A small servo's lead leaves through a notch where its plastic lid meets its aluminium case. We need the piece that closes this notch against dust, resists grease, and keeps tugs on the lead away from the solder joints 5.7 mm inside.

Take y 0 at the case's outer face, positive outward, and z 0 at the notch's floor. The notch is 5.6 mm wide and runs from z 0 to 3, where the case's edge closes it from above. The case's wall is 1.3 mm thick. The lead is three 1.3 mm wires side by side, 3.9 x 1.3 mm in all. It is threaded through before soldering, and the lid is fitted last. The circuit board's edge is 4.5 mm inside y 0. Outside, the lead may bend in any direction. We build 20,000 servos a year.

It has to seal, grip and bend, so it is rubber; NBR stands up to the grease. It is compression moulded, with a side core for the lead's slot.

The slot is 3.6 x 1 mm, 0.3 less than the lead each way. In height there are 2 mm of rubber between lead and notch, so the closed lid squeezes it by 0.3 / 2 = 15%. That squeeze is the grip.

The middle fills the 5.6 x 3 mm notch. A 1 mm flange on each side, 1.3 mm apart, reaches 0.8 mm beyond the notch at both sides and the top. They hook over the case's wall, so a tug on the lead is taken there. The inner flange ends 2.3 mm inside, well short of the board.

Outside, a nose runs on for 3 mm beyond the flange with a 2 degree taper, so that the wires don't bend sharply at the wall.

The part in OpenSCAD (millimetres):

```openscad
// Grommet. Grips the lead, fills the bottom cover's notch and hooks over the middle case's wall; y = 0 is the case's outer face

$fn = 96;

BASE_H = 4;
CASE_WALL = 1.3;
FLOOR = 1;
NOTCH_W = 5.6;  // for the grommet
NOTCH_H = BASE_H - FLOOR;
WIRE_D = 1.3;
GROMMET_FLANGE = 1;
GROMMET_LIP = 0.8;
GROMMET_NOSE = 3;
NOSE_TAPER = 2;
LEAD_GRIP = 0.3;  // squeezes the grommet by 15% between lead and notch, and relieves the solder joints
LEAD_SLOT = [3 * WIRE_D - LEAD_GRIP, WIRE_D - LEAD_GRIP];
eps = 0.01;

// Flange with its outer face at y, reaching inwards
module flange(y) {
    w = NOTCH_W + 2 * GROMMET_LIP;
    h = NOTCH_H + GROMMET_LIP;
    translate([0, y, 0])
        rotate([90, 0, 0])
            linear_extrude(GROMMET_FLANGE)
                hull() {
                    translate([-w / 2, 0])
                        square([w, h - GROMMET_LIP]);
                    for (side = [-1, 1])
                        translate([side * (w / 2 - GROMMET_LIP), h - GROMMET_LIP])
                            circle(GROMMET_LIP);
                }
}

// Tapered strain relief, rooted in the outer flange
module nose() {
    r = NOTCH_H / 2;
    hull()
        for (side = [-1, 1])
            translate([side * (NOTCH_W / 2 - r), 0, r])
                rotate([-90, 0, 0]) {
                    cylinder(h = GROMMET_FLANGE, r = r);
                    translate([0, 0, GROMMET_FLANGE])
                        cylinder(h = GROMMET_NOSE, r1 = r, r2 = r - GROMMET_NOSE * tan(NOSE_TAPER));
                }
}

module lead_slot() {
    translate([0, 0, NOTCH_H / 2])
        rotate([90, 0, 0])
            linear_extrude(2 * (GROMMET_FLANGE + GROMMET_NOSE + eps), center = true)
                hull()
                    for (side = [-1, 1])
                        translate([side * (LEAD_SLOT[0] - LEAD_SLOT[1]) / 2, 0])
                            circle(d = LEAD_SLOT[1]);
}

difference() {
    union() {
        for (y = [GROMMET_FLANGE, -CASE_WALL])
            flange(y);
        translate([-NOTCH_W / 2, -CASE_WALL - eps, 0])
            cube([NOTCH_W, CASE_WALL + 2 * eps, NOTCH_H]);
        nose();
    }
    lead_slot();
}
```
